- Fills part of a drone's tailplane and supports its 1.05 mm plastic skins, which would otherwise wrinkle.
- One on each side of the centre; 400 a year.
- Datum: x outward from the centre, y aft, z from the tailplane's middle plane. The section is symmetrical, 11% thick. Its leading edge runs from y 797 at x 38 to y 840 at x 187; the trailing edge is at y 1008.
- Ribs: one face at x 34.5, on the left only; another at x 188.5, on both sides.
- Spar: 8 mm round along x, at y 866, z 0.
- Rear web: front face at y 965.7. A hinge with its cross pin comes through it at x 115.
- On the left, a servo and its lead need the room from x 38 to about 85 behind the spar.
- Air load up to 400 Pa, in sun up to 40 °C air.

The skins need light, continuous backing more than strength, since 400 Pa is almost nothing for a solid core. Rigid foam of about 100 kg/m³ does this, moulded so that each core has the same curved faces without hand sanding. The sides have 1° of draft to leave the mould.

The faces lie 1.25 mm inside the tailplane's surface, for skin and glue. Outboard of x 96 the core runs from the leading edge to the web, with an 8.2 mm bore for the spar. Inboard of that it stops at y 858, ahead of the spar, which leaves the servo its room.

Only the left side has a servo, but both get the step. As the section is symmetrical, one moulding turned over then fits the right side, and one mould is enough. A notch 18 mm wide in the rear edge clears the hinge and its pin.

The model, in CadQuery:

```python
"""Tail core."""

import math
import cadquery as cq

GLUE = 0.2  # bond line between a skin and what it covers
PLY = 3
TAIL_FOIL = 0.11
STATIONS = (0, 0.005, 0.02, 0.05, 0.1, 0.17, 0.26, 0.37, 0.5, 0.65, 0.82, 1)
SKIN = 1.05
EDGE = 1.3
TAILPLANE_REAR = 1008
TAILPLANE_ROOT = 786
TAILPLANE_TIP = ((280, 866.6), (295, 871))  # where the straight taper ends and the rounded tip begins
ELEVATOR_CHORD = 38
TAIL_SPAR_Y = 866
TAIL_SPAR = (8, 6)
TAIL_CORE, TAIL_CORE_STEP = (38, 187), 96  # the servo lies behind the step
HINGE_GAP = 1.3
ELEVATOR_HINGE = 115
CORE = SKIN + GLUE  # ribs and webs end this far inside the wing's surface
CORE_DRAFT = 1
CORE_HEIGHT = 32


def halve(short, low, high):
    """The value between low and high at which short(value) stops being true."""
    for _ in range(18):
        low, high = ((low + high) / 2, high) if short((low + high) / 2) else (low, (low + high) / 2)
    return high


def flank_points(row, side, wall):
    """One side of an aerofoil from nose to tail, wall inside it. Row: x, front, rear, sweep of the leading edge."""
    x, front, rear, sweep = *row[:3], 1.2 * row[3]

    def point(f, nose=front):
        chord, naca = rear - nose, 0.2969 * f ** 0.5 - 0.126 * f - 0.3516 * f ** 2 + 0.2843 * f ** 3 - 0.1036 * f ** 4
        return cq.Vector(x, nose + f * chord, chord * 5 * TAIL_FOIL * naca + EDGE * f)

    def inside(f):
        inward = (point(f + 1e-5) - point(f)).cross(cq.Vector(1, 0, 0)).normalized()
        return point(f) + inward * (wall * math.hypot(1, (point(f, front + sweep / 100) - point(f)).dot(inward) * 100))

    nose = front + wall * math.hypot(1, sweep)
    points = [cq.Vector(x, nose, 0)]
    for f in STATIONS[1:]:
        y = nose + f * (rear - wall - nose)
        p = inside(halve(lambda g: inside(g).y < y, 0, 1))
        points.append(cq.Vector(x, y, side * max(p.z, 2 * f ** 0.5 * (1 - f) + 0.15 * f)))
    return points


def flank(points):
    return cq.Edge.makeSpline(points, parameters=[f ** 0.5 for f in STATIONS])


def aerofoil(row, wall):
    """A closed section."""
    upper, lower = flank_points(row, 1, wall), flank_points(row, -1, wall)
    return cq.Wire.assembleEdges([flank(upper), cq.Edge.makeLine(upper[-1], lower[-1]), flank(lower)])


def tailplane_body(wall):
    """The straight taper of the left half."""
    (x, front), (next_x, next_front) = TAILPLANE_TIP
    rows = [
        (0, TAILPLANE_ROOT, TAILPLANE_REAR, (front - TAILPLANE_ROOT) / x),
        (x, front, TAILPLANE_REAR, (next_front - front) / (next_x - x)),
    ]
    return cq.Workplane(obj=cq.Solid.makeLoft([aerofoil(row, wall) for row in rows], True))


def drafted(*outline):
    """A block on the chord plane that narrows upward."""
    return cq.Workplane("XY").polyline(outline).close().extrude(CORE_HEIGHT, taper=CORE_DRAFT)


def drafted_box(first, last, rear):
    """A drafted block from the root's leading edge back to rear."""
    return drafted((first, TAILPLANE_ROOT), (last, TAILPLANE_ROOT), (last, rear), (first, rear))


first, last = TAIL_CORE
hinge_y = TAILPLANE_REAR - ELEVATOR_CHORD
web, spar = hinge_y - HINGE_GAP - PLY - 0.1, TAIL_SPAR_Y - TAIL_SPAR[0]

# a notch for the hinge's shank and cross pin
notch = (
    cq.Workplane("XY", origin=(ELEVATOR_HINGE, hinge_y, 0))
    .placeSketch(cq.Sketch().rect(18, 26).vertices().fillet(3))
    .extrude(CORE_HEIGHT, taper=-CORE_DRAFT)
)

# the draft rounds the step's inner corner above the chord plane and leaves it sharp below
upper = drafted(
    (first, TAILPLANE_ROOT),
    (last, TAILPLANE_ROOT),
    (last, web),
    (TAIL_CORE_STEP, web),
    (TAIL_CORE_STEP, spar),
    (first, spar),
).cut(notch)
lower = (
    drafted_box(first, last, spar)
    .union(drafted_box(TAIL_CORE_STEP, last, web))
    .cut(notch)
    .mirror("XY")
)
blank = upper.union(lower)

# the spar's bore runs on past the core's ends
spar_bore = (
    cq.Workplane("YZ", origin=(first - 30, TAIL_SPAR_Y, 0))
    .circle((TAIL_SPAR[0] + GLUE) / 2)
    .extrude(last + 1 - (first - 30))
)

result = tailplane_body(CORE).intersect(blank).cut(spar_bore)
```
